The fixed end of a 2 kV soft actuator needs a spacer that carries its thrust into the cage and keeps its live end away from it.

Datum: the actuator's axis and the front face of the cage's rear wall.
- Behind: the wall, 2.6 mm wide, flanked by two posts 0.2 mm thick. All are flush at the datum face and together 3.0 mm wide.
- In front: the actuator's end cap, a flat disc of 5.2 mm diameter and 0.2 mm thickness. A live coating covers its far face out to the edge.
- Through the centre: a flat key, 0.4 mm thick across the cage and 0.9 mm high, which locates wall, spacer and cap. Key and wall are of phenolic laminate, and insulate.
- The cap must stand 0.5 to 0.7 mm off the wall.
- Thrust: 0.66 N, reversing at 330 Hz.
- Dry indoor air.
- Quantity: 80 a year.

The part must insulate and take both push and pull, as the thrust reverses. A disc of phenolic laminate does so, glued to the wall behind and to the cap in front. The glue carries the pull: 0.66 N on the 9 mm² where the disc meets the wall is under 0.1 MPa. It is laser-cut from 0.6 mm sheet, and the sheet's thickness sets the gap directly. An air gap of that size stands roughly 3 kV, against 2 kV in use.

The diameter is 4.0 mm. That is wider than the 3.0 mm across wall and posts, so the thrust goes into the posts as well as the thin wall. It is also 0.6 mm smaller in radius than the cap. A surface leak round the outside from the live coating must therefore cross the cap's edge, run back under it and cross the disc's edge: 0.2 + 0.6 + 0.6 = 1.4 mm. The laser chars the disc's edge, and char conducts: left on, it would cut that path to 0.2 + 0.6 = 0.8 mm. The edge must therefore be sanded back to clean laminate, and the slot brushed out with alcohol, before the disc is glued in. A leak along the key ends at the wall, which insulates for a further 1.1 mm from its slot to the posts.

The central slot is 0.45 × 0.95 mm, which gives the key 0.05 mm for glue. Being oblong, it also stops the disc from turning on the key.

CAD program (CadQuery, mm):

```python
"""Rear mount. A disc behind the rear cap, which insulates it from the cage and takes the thrust to wall and posts."""

import cadquery as cq

GLUE_PLAY = 0.05  # the kerf is set on a trial slot, and the cage is squared in a jig while the glue sets
MOUNT_D, MOUNT_T = 4.0, 0.6
PILOT_WIDTH = 0.9
KEY_T = 0.4

mount = (
    cq.Workplane("XY")
    .circle(MOUNT_D / 2)
    .rect(KEY_T + GLUE_PLAY, PILOT_WIDTH + GLUE_PLAY)
    .extrude(MOUNT_T)
)

result = mount
```
